A towed underwater vehicle hangs from a spine plate on top of its cage. This arch carries the spine next to the tow point.

- Feet: stand on two side rails, 31.75 mm wide, centred 500 mm either side of the midline. The rails' tops are the height datum.
- Crown: its centre line lies 499 mm above the datum, in a notch cut to suit in the 12.7 mm spine.
- Just above the rails it passes through 21 mm wide slots in the wings, which run outward from 484 mm off the midline.
- The hull below reaches 410 mm above the datum on the midline.
- Load at the crown: 930 N upward in a straight tow. With the rope 30 degrees to one side, about 810 N upward, 360 N sideways and a twist from the tow link. A stay takes the fore-and-aft pull.
- Seawater, knocks and ropes; no paint to maintain.
- Four a year.

The crown load bends the arch, so section decides. I use solid 316 bar of 15.875 mm, which leaves about 2.5 mm each side in the wing slots.

The shape is close to a half circle of 495 mm radius with welded feet, whose crown moment is about 0.1515 × 930 × 0.495 = 69.7 N m. The bar's section modulus is 393 mm³, giving about 177 MPa against a yield of 205. A tube of this diameter with a 3 mm wall has 334 mm³ and would reach 209.

The side lead adds bending and twist that this sum doesn't settle, so the welded frame must be proof-loaded.

Three bends of 55, 70 and 55 degrees share a 400 mm centre-line radius, so one bending die makes them all. Short straights lie between them and at the feet, which stand 495 mm from the midline, fully on the rails. Solid bar holds no water and needs no drain.

CAD program (CadQuery, mm):

```python
"""Tow arch. The rails' tops, the brief's datum, lie at z = 118; x = 0 is the midline."""

import math
import cadquery as cq

DECK_Z = 118
ARCH_D = 15.875
ARCH_R = 400
ARCH_FOOT = 495
ARCH_TOP = 617
CROWN_ANGLE = 35
ARCH_SLOPE = (ARCH_FOOT - ARCH_R) / math.cos(math.radians(CROWN_ANGLE))  # the straight between crown and flank
FLANK_Z = ARCH_TOP - ARCH_R - ARCH_SLOPE * math.sin(math.radians(CROWN_ANGLE))


def arch_line():
    def on_arc(x, z, angle):
        a = math.radians(angle)
        return x + ARCH_R * math.cos(a), z + ARCH_R * math.sin(a)

    flank_x = ARCH_FOOT - ARCH_R
    flank_angle = 90 - CROWN_ANGLE
    mid_x, mid_z = on_arc(flank_x, FLANK_Z, flank_angle / 2)
    end_x, end_z = on_arc(flank_x, FLANK_Z, flank_angle)
    crown_x, crown_z = on_arc(0, ARCH_TOP - ARCH_R, flank_angle)
    return (
        cq.Workplane("XZ")
        .moveTo(ARCH_FOOT, DECK_Z)
        .lineTo(ARCH_FOOT, FLANK_Z)
        .threePointArc((mid_x, mid_z), (end_x, end_z))
        .lineTo(crown_x, crown_z)
        .threePointArc((0, ARCH_TOP), (-crown_x, crown_z))
        .lineTo(-end_x, end_z)
        .threePointArc((-mid_x, mid_z), (-ARCH_FOOT, FLANK_Z))
        .lineTo(-ARCH_FOOT, DECK_Z)
    )


path = arch_line()
arch = cq.Workplane("XY", origin=(ARCH_FOOT, 0, DECK_Z)).circle(ARCH_D / 2).sweep(path)

result = arch
```
